When a hedge cutter hits fence wire, this part must slip at 6 N m and be ready again at once. It turns with the motor's shaft and drives a stainless crank drum by friction. Distances are from the motor's face.

- Shaft: 8 mm, with a flat 3 mm from its axis, from 6 to its end at 18.
- Drum: conical seat, half angle 12°, 21 mm diameter at 10.88, narrowing to a floor at 19.
- Two disc springs, 20 mm outside and 10.2 bore, between 9 and 10.88, press with 730 N toward the floor.
- The springs rest on a ring from 5.5 to 9, bore 10.5.

The drum has its own bearings, so no side force may reach the shaft. The springs need centring. 40 a year.

Bronze against stainless can slip without seizing, so the cone is turned from phosphor bronze. Bore and cone share a chucking, and the double-D shape is broached.

The cone is 7.5 mm long, from 21 mm down to 17.8, with a mean radius of 9.7. The cone slips at 0.18 x 730 N x 9.7 mm / sin 12° = 6.1 N m. The springs drag as well, where the two discs' inner edges rub on each other: 0.18 x 730 N x 5.1 mm = 0.7 N m, which makes 6.8. Friction varies, so each clutch is set on the bench to 6 N m in all, at about 640 N. The tip stops 0.6 mm short of the floor and can follow wear.

The bore has two opposite flats, with 0.1 mm play on the shaft's diameter and across the flats. It passes torque, and as long as there is none, the drum's small offsets don't load the shaft. At slip a single flat would bear near its edge with about 6 N m / 2.65 mm = 2.3 kN. This force would be one-sided: the seat holds the cone central, and the shaft would have to give 0.05 mm before the bore's round side met it. So up to 2.3 kN of side force would reach the shaft, which may get none. With two flats, 3 mm from the axis on the shaft and 3.05 mm in the bore, two edges pass the torque as a pair, with 6 N m / (2 x 2.65 mm) = 1.1 kN each, if the shaft can move freely in its gearbox by more than the drum's offset. If it can't, one edge bears first and still pushes the shaft aside, so measure both on the first motor. Wear at the edges needs watching too.

The shaft's second flat is asked of the motor shaft's designer: opposite the first, 3 mm from the axis, from 6 to the end at 18. The cone doesn't go onto a shaft without it.

A 10 mm neck, 4 long, centres both springs and ends inside the ring's bore. Its wall is only 0.95 mm at the bore's two round sides.

CAD program (build123d, mm):

```python
"""Clutch cone. The motor's shaft turns it, and it turns the crank by friction: two disc springs press it in with up to 730 N, and it is set to slip at 6 N m."""

import math
from build123d import *

BEARING_W = 7
DISC_H = 0.94
SHAFT_D = 8
SHAFT_FLAT = 7
BOSS_H = 5
REAR_Y = BOSS_H + 0.5  # the crank's two bearings lie side by side
FRONT_Y = REAR_Y + BEARING_W
HOUSING_TOP = FRONT_Y + BEARING_W
CRANK_T = 1.5
RING_L = 3.5
CONE_D, CONE_L, CONE_ANGLE, CONE_NECK, CONE_NECK_L = 21, 7.5, 12, 10, 4  # the neck guides the disc springs
CONE_Y, CONE_PLAY = REAR_Y + RING_L + 2 * DISC_H, 0.1  # its double-D bore takes the motor's torque and none of the blade's force
WEB_Y = HOUSING_TOP + CRANK_T


def turned(outline):
    """The half section of a turned piece about z, from points (r, z)."""
    with BuildSketch(Plane.XZ) as half:
        Polygon(*outline, align=None)
    return half.sketch


def cone_radius(z):
    """Of the clutch's cone, and of its seat in the crank."""
    return CONE_D / 2 - (z - CONE_Y) * math.tan(math.radians(CONE_ANGLE))


def cone_bore():
    """Two opposite flats pass the torque as a pair; a single one would push the shaft aside."""
    with BuildSketch() as bore:
        Circle((SHAFT_D + CONE_PLAY) / 2)
        with PolarLocations(SHAFT_FLAT - SHAFT_D / 2 + CONE_PLAY / 2, 2, 90):
            Rectangle(SHAFT_D, SHAFT_D, align=(Align.MIN, Align.CENTER), mode=Mode.SUBTRACT)
    return bore.sketch


def cone_outline():
    """The half section of neck and cone, from the motor's end."""
    foot, top = CONE_Y - CONE_NECK_L, CONE_Y + CONE_L
    return [(CONE_NECK / 2, foot), (CONE_NECK / 2, CONE_Y), (CONE_D / 2, CONE_Y), (cone_radius(top), top)]


outline = cone_outline()
with BuildPart() as cone:
    revolve(turned([(0, outline[0][1]), *outline, (0, outline[-1][1])]), Axis.Z)
    extrude(cone_bore(), amount=WEB_Y, mode=Mode.SUBTRACT)

result = cone.part
```
